Background: a lunar rover's cells stand between two laminate trays and are kept near 10 °C by a 4 W heater. The trays' backs face cold surroundings in vacuum, so they lose heat by radiation alone. Cut that loss.

Measured from the tray's centre:
- the warm area behind the cells is 121 x 43.4 mm, with 12 mm corners;
- leads come out through 6 mm holes at y 0, x 0, ±19.4, ±38.8 and ±48.5, and gas from a failed cell must get out there too;
- a circuit board lies flat on one tray from y -21 outward, and nothing may get under it;
- the surface is bare laminate, emittance about 0.9.

Six a year, two in each rover. Add as little mass as possible.

Bare laminate at 10 °C radiates up to 0.9 x 364 W/m² x 0.0049 m² = 1.6 W from each tray, much of the heater's 4 W. A bright metal face cuts that to a small fraction, and it only needs to be a skin.

I use self-adhesive aluminised PET, 0.13 mm thick, metal face outward. The laser cuts it on its liner, so a thin sheet is easy to hold and no die is needed.

The piece is 118 x 40.4 mm with 10.5 mm corners, 1.5 mm inside the warm area all round. Its long edge is then at y -20.2, 0.8 mm clear of the circuit board; at full width it would run under it. Seven 6 mm holes match the tray's, so leads and gas pass.

The part in CadQuery (millimetres):

```python
"""Tray foil. Aluminised tape on a tray's back, which would otherwise radiate the heater's warmth away"""

import cadquery as cq

FILM_T = 0.13
CUP_R = 12
LEAD_HOLE_D = 6
CELL_PITCH = 19.4
COLUMNS = 6
ROWS = 2
COLUMN_X = [(k - (COLUMNS - 1) / 2) * CELL_PITCH for k in range(COLUMNS)]
ROW_Y = [(k - (ROWS - 1) / 2) * CELL_PITCH for k in range(ROWS)]
LEAD_X = [COLUMN_X[0], *(x + CELL_PITCH / 2 for x in COLUMN_X[:-1]), COLUMN_X[-1]]
FOIL_INSET = 1.5

corner_r = CUP_R - FOIL_INSET

result = (
    cq.Workplane("XY")
    .rect(2 * (COLUMN_X[-1] + corner_r), 2 * (ROW_Y[-1] + corner_r))
    .extrude(FILM_T)
    .edges("|Z")
    .fillet(corner_r)
    .faces(">Z")
    .workplane(origin=(0, 0, 0))
    .pushPoints([(x, 0) for x in LEAD_X])
    .hole(LEAD_HOLE_D)
)
```
